In the lift of a die cart, a chain sheave turns on this axle at the head of a ram. Two yoke cheeks, 15 mm thick and 54 mm apart, hold it in 40 mm bores; between them the 52 mm wide sheave runs on two bronze bushes of 40.1 mm bore, each 24 mm long and flush with the sheave's sides, so that 4 mm stays free in the middle. On the front cheek lies a 5 mm flag with a 30.4 mm hole, pointing down, which must keep the axle from turning and sliding. The chain loads the sheave downward with up to 80 kN at slow speed, grease has to reach both bushes from the rear end, and the year's need is 20.

Bending decides the steel. Each cheek takes 40 kN, 20.5 mm outside the middle of its bush, which makes 820 N m; on a 40 mm section of 6,280 mm³ that is 131 MPa. Plain S355 carries it, so the pin needs no hardening steel and can be welded.

It is turned to 39.96 mm over 84 mm, the full width of the yoke, with a chamfer to lead it in. At the front a 30 mm spigot, 8 mm long, passes through the flag and stands 3 mm proud for the weld.

Grease enters an M6 thread in the rear end and follows a 5 mm bore to just past the middle. There a 4 mm cross hole opens into the gap between the bushes and feeds both. I drill it square to the flag's arm: with the arm down it lies level, near the neutral line of the bending.

The model, in CadQuery:

```python
"""Sheave pin."""

import cadquery as cq

YOKE_GAP = 54
CHEEK_T = 15
GREASE_THREAD, GREASE_WAY = 6, 4
SHEAVE_PIN = 40
FLAG_T = 5
THREAD = {3: 0.5, 4: 0.7, 5: 0.8, 6: 1, 8: 1.25, 10: 1.5, 12: 1.75, 16: 2, 20: 2.5}


def make_flag_pin(diameter, grip):
    """A pin whose spigot is welded into its flag."""
    r, spigot = diameter / 2 - 0.02, diameter * 0.375
    return (
        cq.Workplane("XZ")
        .polyline([
            (0, -grip),
            (r - 1, -grip),
            (r, 1 - grip),
            (r, 0),
            (spigot, 0),
            (spigot, FLAG_T + 2),
            (spigot - 1, FLAG_T + 3),
            (0, FLAG_T + 3),
        ])
        .close()
        .revolve(360, (0, 0, 0), (0, 1, 0))
    )


SHEAVE_GRIP = YOKE_GAP + 2 * CHEEK_T

pin_end = cq.Workplane("XY", origin=(0, 0, -SHEAVE_GRIP))
thread = pin_end.circle(GREASE_THREAD / 2).extrude(8)
grease_bore = pin_end.circle((GREASE_THREAD - THREAD[GREASE_THREAD]) / 2).extrude(SHEAVE_GRIP / 2 + 5)
cross_way = (
    cq.Workplane("XZ", origin=(0, 0, -SHEAVE_GRIP / 2))
    .circle(GREASE_WAY / 2)
    .extrude(SHEAVE_PIN / 2, both=True)
)

result = make_flag_pin(SHEAVE_PIN, SHEAVE_GRIP).cut(thread).cut(grease_bore).cut(cross_way)
```
